A foam-cored patient board needs a solid left edge over its housing. Datum: the piece's foot end, y toward the head; sizes in mm.

- It lies between the foam and the outer shell, in a strip 20 wide. Height is 47.6, but over the first 83 the shell's underside rises at 22° toward the foot, leaving 14.3 at the end.
- A treatment beam passes beyond y = 1,100; nothing solid may reach there.
- Accessory pegs: 10 diameter, entering from above, 9 from the outer face, at y = 50 and every 140 up to 1,030.
- Rail fixings: 19.8 diameter, bonded in, passing through sideways, 21.3 below the top, at y = 88, 413, 738 and 1,063.
- Board fixings bond to the inner face at y = 143 and every 220 up to 1,023. Each may pull 1.8 kN.
- 150 a year.

This edge must hold pegs and rail fixings and spread the pull of the board fixings into both skins. Phenolic laminate is solid enough for holes, bonds well over its full length and is easily milled from plate.

The bar is 1,088 mm long and so ends before the beam. It fills the 20 mm strip and the full 47.6 mm height, which gives glue area against both skins. Its underside follows the rising shell, and a 5 mm radius clears the shell's lower corner.

The peg holes go 10 mm deep from the top. This matters at y = 750, where one lies only 12 mm along from a rail bore: about 3.3 mm of laminate remains between them. The rail bores pass right through, so their fixings can be bonded in from the inner side.

The part in build123d (millimetres):

```python
"""Left edge bar, where it lies in the couch: its foot end is at y = -428, its top at z = 258.8 and its outer face at x = -261."""

import math
from build123d import *

POINT = 118  # of a twist drill, degrees
UP = (0, 0, 1)
RIGHT = (1, 0, 0)
FRAME_Z = 184.5
FRAME_T = 25
FRAME_TOP = FRAME_Z + FRAME_T
BOARD_PLAN = (-265, 265, -450, 1550)
BOARD_T = 50
STAND = 0.5  # the board stands on its inserts, so that the screws don't crush its skin
BOARD_Z = FRAME_TOP + STAND
BOARD_TOP = BOARD_Z + BOARD_T
SKIN = 1.2
LIP = 8
RAMP_L = 105
RAMP = math.atan2(BOARD_T - LIP, RAMP_L)
INDEX_X, INDEX_FIRST, INDEX_PITCH, INDEX_COUNT, INDEX_D, INDEX_DEPTH = 252, -378, 140, 14, 10, 10
INDEX_YS = [INDEX_FIRST + INDEX_PITCH * k for k in range(INDEX_COUNT)]
BAR_X = 241
BAR_W = 20
BAR_INSET = 22
BAR_END = 660
BAR_R = 5
BAR_FACE = BAR_X + BAR_W
RAIL_Z = 237.5
RAIL_YS = [-340 + 325 * k for k in range(4)]
RAIL_SPACER_D = 20


def holes(spots, normal, d, depth, lead=0, pointed=False):
    """Holes sunk against the normal of a face, with a 90 degree lead-in or countersink, and the drill's point."""
    top = (Align.CENTER, Align.CENTER, Align.MAX)
    with Locations(*[Plane(p, z_dir=normal) for p in spots]):
        Cylinder(d / 2, depth, align=top, mode=Mode.SUBTRACT)
        if lead:
            Cone(d / 2, d / 2 + lead, lead, align=top, mode=Mode.SUBTRACT)
        if pointed:
            with Locations((0, 0, -depth)):
                Cone(0, d / 2, d / 2 / math.tan(math.radians(POINT / 2)), align=top, mode=Mode.SUBTRACT)


def ramp_z(y, inset=0):
    """Height of the board's underside, or of a face that much inside it."""
    return max(BOARD_Z + inset, BOARD_TOP - LIP + inset / math.cos(RAMP) - (y - BOARD_PLAN[2]) * math.tan(RAMP))


def ramp_end(inset=0):
    return BOARD_PLAN[2] + RAMP_L + inset * math.tan(RAMP / 2)


def board_side(y0, y1, inset, top, x=0):
    with BuildSketch(Plane.YZ.offset(x)) as sketch:
        Polygon((y0, ramp_z(y0, inset)), (ramp_end(inset), BOARD_Z + inset), (y1, BOARD_Z + inset), (y1, top), (y0, top), align=None)
    return sketch.sketch


SKIN_Z = BOARD_TOP - SKIN


def make_right_edge_bar():
    """Solid edge of the sandwich over the housing: it has the index holes there, and the inserts for the rail."""
    with BuildPart() as part:
        extrude(board_side(BOARD_PLAN[2] + BAR_INSET, BAR_END, SKIN, SKIN_Z, BAR_X), BAR_W)
        outer = part.faces().sort_by(Axis.X)[-1]
        fillet([e for e in outer.edges() if e.length > BOARD_T and e.center().Z < SKIN_Z - 1], BAR_R)
        holes([(INDEX_X, y, SKIN_Z) for y in INDEX_YS if y < BAR_END], UP, INDEX_D, INDEX_DEPTH, pointed=True)
        holes([(BAR_FACE, y, RAIL_Z) for y in RAIL_YS], RIGHT, RAIL_SPACER_D, BAR_W)
    return part.part


with BuildPart() as part:
    add(mirror(make_right_edge_bar(), Plane.YZ, mode=Mode.PRIVATE))

result = part.part
```
